Over the right drive wheel of a robot vacuum cleaner, this part closes the wheel well and holds down the wheel's swing arm. Take the arm's pivot as x = z = 0, x rearward, y from the robot's centre line; the part stands on the chassis at z = 0. The well is open from x = −16 to 72 and y = 101 to 137.4, and on to x = 85.5 up to y = 121. The arm turns on a 28.4 mm sleeve at y = 98 to 102 and a 7 mm stub at 136.6 to 140.6, half of each bearing being in the chassis. The 66 mm tyre, y = 103 to 119, has its axle at x = 50.6. The arm's rounded end, 20 mm in radius, must stop there when up, taking 30 N, and stop again after dropping 31°. A horn on the arm, 28 mm long and leaning 15° forward when up, pulls on an 11 N spring at y = 130, z = 27, which hooks on at x = 64. The horn, at y = 133.8 to 136.6, tapers from 9 mm in radius at the pivot to 4.5 mm at its tip, where a 4 mm pin reaches inward to y = 122.5 for spring and switch. A lever switch with two holes 6.5 mm apart must sense the full drop; it trips when the pin's face is 6.8 mm from the line of its holes, and the full drop should press it on to 5.7 mm. Screw bosses stand at (−23.5, 110), (−23.5, 132), (79.5, 130) and (42, 145). The ceiling is at z = 39. 100,000 a year.

One moulding can do all of this if everything opens upward or downward, so it is an ABS box with 2 mm walls from a two-part mould.

The lower edge has half-round seats for sleeve and stub, 0.2 and 0.3 mm larger than they are. The roof's inside is 20 mm up, exactly where the arm's end should stop. Over the tyre the roof rises into an arch with 1.8 mm of clearance; its top, at 36.8 mm, stays under the ceiling.

The horn passes through a slot in the roof. The slot's rear end lies 11.7 mm behind the pivot, where the horn's flank meets it at 31°, so the lower stop needs no extra piece.

The spring hooks onto a 4 mm bar between two posts. At 11 N over a 9 mm span the bar sees 25 / 6.3 = 4 MPa. An opening under it lets the mould reach its lower side. The switch gets a pad, a peg and a screw boss just behind the horn's lowest position. Four lugs take the screws.

CAD program (OpenSCAD, mm):

```openscad
// Right wheel hood, in the robot's frame: the arm's pivot lies at x = -40, z = 33, and the hood stands on z = 33.

$fn = 96;
eps = 0.01;

WALL = 2;
DRAFT = 0.6;
LEAD_IN = 0.3;
CLEAR = 3.2;
SMALL_BOSS_D = 4.6;
SWITCH_PITCH = 6.5;
SWITCH_PRESSED = 5.7;
SWITCH_PEG = 1.9;
SWITCH_PILOT = 1.6;
PIVOT_X = -40;
WHEEL_D = 66;
AXLE_Z = WHEEL_D / 2;
ARM_DROP = 31;
WHEEL_STAGES = [[0.5, 12, 44], [0.5, 12, 48], [0.8, 12, 42]];  // module, teeth, teeth
ARM_L = [for (s = WHEEL_STAGES) s[0] * (s[1] + s[2]) / 2] * [1, 1, 1];
AXLE_X = PIVOT_X + ARM_L;
ARM_R1 = 20;
SLEEVE_D = 28.4;
TRUNNION_D = 7;
HORN_L = 28;
HORN_A = -15;
HORN_R0 = 9;
HORN_R1 = 4.5;
HORN_PIN = 4;
WELL_X0 = -56;
WELL_STEP = 32;
WELL_Y0 = 101;
WELL_Y1 = 121;
WELL_Y2 = 137.4;
WELL_R = 2;
HOOD_SCREWS = [[-63.5, 110], [-63.5, 132], [39.5, 130], [2, 145]];
SPRING_Y = 130;
SPRING_BAR_X = 24;

drop_switch_x = PIVOT_X + HORN_L * cos(90 - HORN_A - ARM_DROP) + HORN_PIN / 2 + SWITCH_PRESSED;
HOOD_Z = AXLE_Z + ARM_R1 + WALL;
DROP_SWITCH_Y = 119.3;
DROP_SWITCH_Z = HOOD_Z + 1.6;
DROP_SCREW = [drop_switch_x, DROP_SWITCH_Y - SWITCH_PITCH / 2];

spring_z = AXLE_Z + HORN_L * sin(90 - HORN_A);
arch_r = WHEEL_D / 2 + 1.8;
edge = HORN_A + ARM_DROP - asin((HORN_R0 - HORN_R1) / HORN_L);
stop_x = PIVOT_X + HORN_R0 / cos(edge) + (HOOD_Z - AXLE_Z) * tan(edge);  // where the horn meets the roof

// Extrudes away from z0, up or down.
module from_to(z0, z1) {
    translate([0, 0, z0]) mirror([0, 0, z1 < z0 ? 1 : 0]) children();
}

// A block from z0 to z1, narrowing by the draft as it goes.
module oblong(at, length, width, z0, z1, draft = DRAFT) {
    h = abs(z1 - z0);
    inset = 2 * h * tan(draft);
    translate(at) from_to(z0, z1)
        linear_extrude(height = h, scale = [1 - inset / length, 1 - inset / width])
            square([length, width], center = true);
}

module rect(x0, x1, y0, y1, z0, z1, draft = DRAFT) {
    oblong([(x0 + x1) / 2, (y0 + y1) / 2], x1 - x0, y1 - y0, z0, z1, draft);
}

module rod(d, at, z0, z1, draft = DRAFT) {
    h = abs(z1 - z0);
    translate(at) from_to(z0, z1)
        cylinder(h = h, r1 = d / 2, r2 = d / 2 - h * tan(draft));
}

// A cylinder along y, centred on at = [x, z].
module across(d, at, y0, y1) {
    translate([at[0], y0, at[1]]) rotate([-90, 0, 0]) cylinder(h = y1 - y0, d = d);
}

// A locating peg from its root at z0; its tip has a lead-in.
module peg(d, at, z0, z1) {
    translate(at) rotate_extrude()
        polygon([[0, z0 - eps], [d / 2, z0 - eps], [d / 2, z1 - LEAD_IN], [d / 2 - LEAD_IN, z1], [0, z1]]);
}

// The bores in which a wheel arm swings, half in the chassis and half in the hood.
module trunnion_seats() {
    across(SLEEVE_D + 0.2, [PIVOT_X, AXLE_Z], WELL_Y0 - 3, WELL_Y0 + 1, $fn = 192);
    across(TRUNNION_D + 0.3, [PIVOT_X, AXLE_Z], WELL_Y2 - 1, WELL_Y2 + 3);
}

module under_bridge() {
    oblong([SPRING_BAR_X, SPRING_Y], HORN_PIN + 0.3, 9, spring_z, HOOD_Z - 3, -1);
}

// The well and the wheel's arch, grown by t.
module hood(t, z0 = AXLE_Z) {
    hull()
        for (x = [WELL_X0 + WELL_R, WELL_STEP - WELL_R], y = [WELL_Y0 + WELL_R, WELL_Y2 - WELL_R])
            rod(2 * (WELL_R + t), [x, y], z0, HOOD_Z - WALL + t);
    intersection() {
        across(2 * (arch_r + t), [AXLE_X, AXLE_Z], 90, 130, $fn = 288);
        rect(-60, 60, WELL_Y0 - t, WELL_Y1 + t, z0, 80);
    }
}

module screw_lug(at) {
    translate([0, 0, AXLE_Z]) linear_extrude(height = WALL) hull() {
        translate(at) circle(r = 3.6);
        translate([min(max(at[0], WELL_X0), WELL_STEP), min(at[1], WELL_Y2)]) circle(r = 3.7);
    }
}

difference() {
    union() {
        difference() {
            union() {
                hood(WALL);
                for (at = HOOD_SCREWS) screw_lug(at);
                for (way = [1, -1])
                    oblong([SPRING_BAR_X, SPRING_Y + way * 5.5], 7, WALL, HOOD_Z - eps, spring_z + 2.4);
                oblong([drop_switch_x - 0.6, DROP_SWITCH_Y - 0.3], 6, 12, HOOD_Z - eps, DROP_SWITCH_Z, 0);
            }
            under_bridge();
            hood(0, AXLE_Z - eps);
            trunnion_seats();
            rect(WELL_X0 + 2, stop_x, WELL_Y1 + 0.5, WELL_Y2 - 0.4, HOOD_Z - 4, HOOD_Z + eps, 0);
            for (at = HOOD_SCREWS) rod(CLEAR, at, AXLE_Z - eps, AXLE_Z + WALL + eps);
        }
        across(HORN_PIN, [SPRING_BAR_X, spring_z], SPRING_Y - 5.5, SPRING_Y + 5.5);  // bridge for the spring's hook
        peg(SWITCH_PEG, [DROP_SCREW[0], DROP_SCREW[1] + SWITCH_PITCH], DROP_SWITCH_Z, DROP_SWITCH_Z + 3);
        rod(SMALL_BOSS_D, DROP_SCREW, HOOD_Z - WALL + eps, DROP_SWITCH_Z - 6);
    }
    // the cored hole for the switch's tapping screw
    rod(SWITCH_PILOT, DROP_SCREW, DROP_SWITCH_Z + eps, DROP_SWITCH_Z - 5, 0);
}
```
